- A compound gear that takes the drive from a servo motor and passes it on, turning at about 4,300 rpm on a fixed 1.2 mm ground steel pin.
- Heights are from the thrust seat round the pin, under this gear.
- Input: brass pinion, 9 teeth, module 0.2, 20°, shift +0.35, tip 2.34, axis 5.1 away, teeth from 0.75 to 1.75. Ratio 42:9, backlash 0.04.
- Output: acetal wheel, 52 teeth, module 0.2, 20°, shift -0.3, tip 10.68, axis 6.5 away on the opposite side, from 0 to 0.9, already thinned for backlash. Ratio 52:13.
- Above: another gear rests on this one at 1.85, on a hub 2.4 across. Its underside is at 1.95, with a ring recess 0.4 deep between radii 1.4 and 3.4.
- Torque 4.7 mN m when the servo stalls.
- Greased, in room air. 200,000 a year.

The input mesh lies above the output wheel, so the small pinion has to point down. The 42-tooth wheel sits on top, 0.6 mm thick and 0.25 mm clear of the acetal wheel it overlaps. The 13-tooth pinion reaches 1.15 mm down to the seat and covers the mating wheel's full 0.9 mm face.

I mould it in nylon: this is a fast gear, and nylon runs well between brass and acetal. The pinion is the hard-worked end. 4.7 mN m at its 1.3 mm pitch radius is 3.6 N, or 20 MPa on 0.9 x 0.2 mm before the tooth form is counted. That is close enough to damp nylon's limit at the root to need a stall test. Fully rounded roots help.

The bore is 1.24 mm, for 0.04 mm of play. A hub 0.1 mm high keeps the contact with the gear above small. Three pin gates sit on the web at 2.0 mm radius, under that gear's recess, so their scars can't rub.

The model, in CadQuery:

```python
"""First gear. Origin under the wheel, 1.15 above the thrust seat. Its pinion points down, to the seat."""

import math
import cadquery as cq

bottom_h = 3.6
middle_h = 9.4
lower_seam = bottom_h
upper_seam = lower_seam + middle_h
deck_t = 0.9
play = 0.15  # room round what must not rub or bottom
bore_lead_in = 0.1
running_fit = 0.04
deck_z = upper_seam - deck_t  # underside of the gear deck, over the motor
pin_d = 1.2
backlash = 0.04  # of each mesh, taken off its wheel
# teeth: count, module, pressure_angle, shift, tip_d, form_d
motor_pinion, wheel_1 = (9, 0.2, 20, 0.35, 2.34, 1.6), (42, 0.2, 20, -0.35, 8.62, 7.98)
pinion_1 = (13, 0.2, 20, 0.3, 3.16, 2.38)
pinion_2 = (7, 0.4, 22.5, 0.4, 3.84, 2.52)
pinion_3 = (7, 0.45, 25, 0.4, 4.3, 2.72)
face_1 = 0.6
face_2 = 0.9
hub_d = 2.4
hub_h = 0.1
wheel_gap = 0.25
wheel_2_z = deck_z + play
wheel_1_z = wheel_2_z + face_2 + wheel_gap


def polar(r, angle):
    return r * math.cos(math.radians(angle)), r * math.sin(math.radians(angle))


def gear_outline(teeth, toward, z=0):
    """Involute teeth with fully rounded roots. A wheel has a tooth toward its mate, a pinion a gap."""
    count, module, pressure_angle, shift, tip_d, form_d = teeth
    is_pinion = teeth in (motor_pinion, pinion_1, pinion_2, pinion_3)
    pressure, step = math.radians(pressure_angle), 360 / count
    base, foot, tip = module * count / 2 * math.cos(pressure), form_d / 2, tip_d / 2
    start = max(base, foot)
    thickness = module * (math.pi / 2 + 2 * shift * math.tan(pressure)) - (0 if is_pinion else backlash)

    def roll(r):
        return math.acos(min(base / r, 1))

    def half(r):
        return math.degrees(thickness / (module * count) + math.tan(pressure) - pressure - math.tan(roll(r)) + roll(r))

    gap = math.radians(step / 2 - half(foot))
    root = foot * (math.cos(gap) - math.sin(gap) * math.tan(math.pi / 4 - (gap + roll(foot)) / 2))
    radii = [start + (tip - start) * k for k in (0, 0.15, 0.4, 0.7, 1)]
    first = toward + step * 0.5 * is_pinion
    outline = cq.Workplane("XY", origin=(0, 0, z)).moveTo(*polar(foot, first - half(start)))
    for n in range(count):
        a = toward + step * (n + 0.5 * is_pinion)
        rising = [polar(r, a - half(r)) for r in radii]
        falling = [polar(r, a + half(r)) for r in reversed(radii)]
        if start > foot:
            outline = outline.lineTo(*rising[0])
        outline = (
            outline.spline(rising[1:], includeCurrent=True)
            .threePointArc(polar(tip, a), falling[0])
            .spline(falling[1:], includeCurrent=True)
        )
        if start > foot:
            outline = outline.lineTo(*polar(foot, a + half(start)))
        outline = outline.threePointArc(polar(root, a + step / 2), polar(foot, a + step - half(start)))
    return outline.close()


def bore(d, bottom, top):
    """A gear's bore, with its lead-in at the bottom."""
    return (
        cq.Workplane("XZ")
        .polyline([
            (0, bottom),
            (d / 2 + bore_lead_in, bottom),
            (d / 2, bottom + bore_lead_in),
            (d / 2, top),
            (0, top),
        ])
        .close()
        .revolve(360, (0, 0), (0, 1))
    )


bottom = wheel_2_z - wheel_1_z
hub = cq.Workplane("XY").circle(hub_d / 2).extrude(face_1 + hub_h)
result = (
    gear_outline(wheel_1, 180)
    .extrude(face_1)
    .union(gear_outline(pinion_1, 0, bottom).extrude(-bottom))
    .union(hub)
    .cut(bore(pin_d + running_fit, bottom, face_1 + hub_h))
)
```
